A 0.5 mm rubber wiper seals each end of a stage's table against two rails, and this plate presses it flat on a plastic cap and backs its lip. Measured from the centreline and the stage's underside, the rails have outer sides at x ±20.5, tops at z 23.5 and 90 degree vee grooves for 3.5 mm balls centred at x ±20.8, z 20.5; the cap spans x ±29.7 from z 17.5 up to a rim at z 28.8, and 1.6 mm screws at x ±25, z 27 clamp the plate on bosses 0.4 mm high. The plate must never touch a rail as the table moves; indoors, 1,000 a year.

Two screws 50 mm apart must hold a soft sheet flat, so the plate has to be thin yet springy. I cut it from 0.3 mm spring steel by laser, which needs no tool at 1,000 a year, and blacken it against rust.

The outline follows the cap up to z 28.7, 0.1 mm under the rim. Along the rails it stands back 0.6 mm everywhere, including two lobes that reach into the ball grooves. That keeps steel off the ground flanks, while the rubber lip has only that 0.6 mm gap to bridge.

The bridge over the rails is 4.6 mm high and each leg 8.6 mm wide. Plain 1.8 mm holes take the screws. Since the plate comes to rest on the 0.4 mm bosses, it squeezes the wiper by 0.1 mm beside them however hard the screws are driven. That squeeze dies out within about 10 mm of each screw. To keep it up along the bridge, the plate would have to bear 5 MPa x 0.1 / 0.5 x 4.6 mm = 4.6 N on each millimetre, taking 5 MPa for the rubber's modulus, and between the screws it bows 0.1 mm under about 0.01 N on each. There it only keeps the sheet from lifting.

The model, in FreeCAD:

```python
"""Wiper plate. y is the height above the stage's underside, and the face that rests on the bosses lies on z = 0."""

import math

import FreeCAD as App
import Part
from FreeCAD import Vector

CLEAR = {1.6: 1.8, 2: 2.4, 2.5: 2.9, 3: 3.4, 4: 4.5}  # ISO 273 medium clearance holes
RAIL_OUT = 20.5
RAIL_TOP = 23.5
BALL_D = 3.5
BALL_X = 20.8
BALL_Z = 20.5
PRELOAD = 0.002  # the balls are this much larger than the room between opposite flanks
FLANK = (BALL_D - PRELOAD) / 2
CAP_W = 59.4
CAP_LOW = 17.5
CAP_TOP = 29.7
CAP_RIM = 0.9
WIPER_SCREWS = [(-25, 27), (25, 27)]
KEEPER_T = 0.3
KEEPER_GAP = 0.6
WIPER_TOP = CAP_TOP - CAP_RIM - 0.1


def span(x0, y0, x1, y1):
    """A rectangle between two corners."""
    return Part.makePlane(x1 - x0, y1 - y0, Vector(x0, y0, 0))


def raceway(ease):
    """The room for a loaded row, between four flanks: two lie in a rail, two in the table. ease sets the flanks back."""
    r = math.sqrt(2) * (FLANK + ease)
    corners = [Vector(r, 0, 0), Vector(0, r, 0), Vector(-r, 0, 0), Vector(0, -r, 0)]
    return Part.Face(Part.makePolygon(corners + corners[:1]))


def seal(gap, thickness):
    """Wiper or wiper plate: it stands gap off the rails, or laps them, with a lobe in each groove."""
    up = Vector(0, 0, thickness)
    body = span(-CAP_W / 2, CAP_LOW, CAP_W / 2, WIPER_TOP).extrude(up)
    body = body.cut(span(-RAIL_OUT - gap, CAP_LOW, RAIL_OUT + gap, RAIL_TOP + gap).extrude(up))
    lobe = raceway(-gap).extrude(up)
    body = body.multiFuse([lobe.translated(Vector(x, BALL_Z, 0)) for x in (-BALL_X, BALL_X)])
    for x, y in WIPER_SCREWS:
        body = body.cut(Part.makeCylinder(CLEAR[1.6] / 2, thickness + 2, Vector(x, y, -1)))
    return body.removeSplitter()


plate = seal(KEEPER_GAP, KEEPER_T)

result = plate
Part.show(result)
```
